- A hollow pivot that swings a track arm while a wheel axle turns inside it. 200 a year.
- Datum: axle axis, z = 0 on the hull's outer face, z outward.
- Bronze bushes in the hull: 60 bore at z = −13.3 to 5.8, 58 bore at −52 to −42.5. Both close in slightly when pressed.
- Gear: bore 58, z = −40 to −14, up to 750 N m, keyways for DIN 6885 keys 8 × 7 × 25; a 58 × 2 retaining ring holds it.
- Track arm: 12 thick, z = 6 to 18, 60.4 bore, six M8 threads on an 80 circle.
- Axle: 25, in two 6005 bearings (47 × 12) starting at z = −53 and 34, with a 32 × 47 × 7 seal outside.
- A 55 × 2.5 O-ring seals the outer bush at z = 2.
- Slow swings, 150° in all; grease, mud and water.

Everything here shares one axis, so it is a turned part, in 42CrMo4 because the torque passes through a thin wall. Journals of 59.86 and 57.86 mm leave running play after the bushes close in. The gear seat between them is 57.97 mm.

At 750 N m one key would have to carry 26 kN on about 51 mm², roughly 510 MPa, and its steel would yield. Four keys bring that down to about 127 MPa if they share it evenly. Keyways are never cut quite alike, but even with only two keys bearing it is about 254 MPa, which their steel stands. Their seats leave 4.5 mm of wall over the 41 mm bore. Reckoned as a plain tube of 50 × 41 mm, that section sees 56 MPa in shear.

A 98 mm flange, 9 mm thick, takes the six M8 screws of the track arm. Both ends are bored to 46.98 mm for the bearings, and the outer one runs on to seat the seal. Grooves hold the retaining ring, grease and the O-ring.

CAD program (build123d, mm):

```python
"""Driven sleeve."""

from math import cos, radians, sin
from build123d import *

CLEAR = {2: 2.4, 3: 3.4, 4: 4.5, 5: 5.5, 6: 6.6, 8: 9, 10: 11}
SEAT_FIT = 0.02
SLIP = 0.06
UP = (0, 0, 1)
CUT = Mode.SUBTRACT


def polar(r, angle):
    return r * cos(radians(angle)), r * sin(radians(angle))


def circle(d, count, start=0):
    return [polar(d / 2, start + 360 * k / count) for k in range(count)]


def on_z(z, points):
    return [(x, y, z) for x, y in points]


SLEEVE_D = 60
BUSH_PLAY = 0.14
JOURNAL_D = SLEEVE_D - BUSH_PLAY
GEAR_SEAT = 58
SLEEVE_KEYS = 4
THRUST_Z = -14
PIVOT_W = 26
SLEEVE_SEAL_Z = 2
PLATE_OUT = 18
SLEEVE_BOLTS = circle(80, 6, 30)
AXLE_END = -53


def aim(point, way):
    return Location(Plane(origin=point, z_dir=way))


def boss(points, way, d, length, mode=Mode.ADD):
    with Locations(*[aim(p, way) for p in points]):
        Cylinder(d / 2, length, align=(Align.CENTER, Align.CENTER, Align.MIN), mode=mode)


def drill(points, way, d, depth):
    boss(points, way, d, depth, CUT)


def spun(points, mode=Mode.ADD):
    with BuildSketch(Plane.XZ) as s:
        Polygon(*points, align=None)
    revolve(s.sketch, Axis.Z, mode=mode)


def groove(d, z0, z1):
    spun([(d / 2, z0), (d / 2 + 5, z0), (d / 2 + 5, z1), (d / 2, z1)], CUT)


def turned(z, outside, inside=(), edge=0.5):
    """A round body from z upward: steps of (diameter, up to z) outside and inside, with the outer corners chamfered."""
    def stairs(steps):
        return [(d / 2, h) for (d, top), low in zip(steps, [z] + [s[1] for s in steps]) for h in (low, top)]
    ring = [Vector(p) for p in stairs(outside) + stairs(inside or [(0, outside[-1][1])])[::-1]]
    points = []
    for a, b, c in zip(ring[-1:] + ring, ring, ring[1:] + ring[:1]):
        if edge and b.X and (b - a).cross(c - b).Z > 0 and min((b - a).length, (c - b).length) > 2.4 * edge:
            points += [b + (a - b).normalized() * edge, b + (c - b).normalized() * edge]
        else:
            points.append(b)
    spun([(p.X, p.Y) for p in points])


def keyseat(d, z, length, turn=0):
    """DIN 6885 seat, 8 wide and 4 deep."""
    with BuildSketch(Plane((*polar(d / 2 - 4, turn), z), UP, (*polar(1, turn), 0))) as s:
        SlotOverall(length, 8)
    extrude(s.sketch, 6, mode=CUT)


CLIP_GROOVE = 2.15


def sleeve(start, steps, clip_d, clip_z):
    """Seats for two 6005 bearings and a lip seal; grooves for a DIN 471 ring, for grease and for an O-ring."""
    turned(start, [*steps, (JOURNAL_D, PLATE_OUT), (98, 27), (58, 53)], [(47 - SEAT_FIT, start + 12), (41, 34), (47 - SEAT_FIT, 53)])
    groove(clip_d - 3, clip_z - CLIP_GROOVE, clip_z)
    groove(SLEEVE_D - 2, -8, -5.5)
    groove(SLEEVE_D - 4, SLEEVE_SEAL_Z - 1.6, SLEEVE_SEAL_Z + 1.6)
    drill(on_z(PLATE_OUT, SLEEVE_BOLTS), UP, CLEAR[8], 9)


SLEEVE_KEY = (-26.7, 25)

with BuildPart() as p:
    sleeve(AXLE_END, [(GEAR_SEAT - BUSH_PLAY, THRUST_Z - PIVOT_W - 1), (GEAR_SEAT - SLIP / 2, THRUST_Z)], GEAR_SEAT, THRUST_Z - PIVOT_W)
    for k in range(SLEEVE_KEYS):
        keyseat(GEAR_SEAT, *SLEEVE_KEY, 360 * k / SLEEVE_KEYS)

result = p.part
```
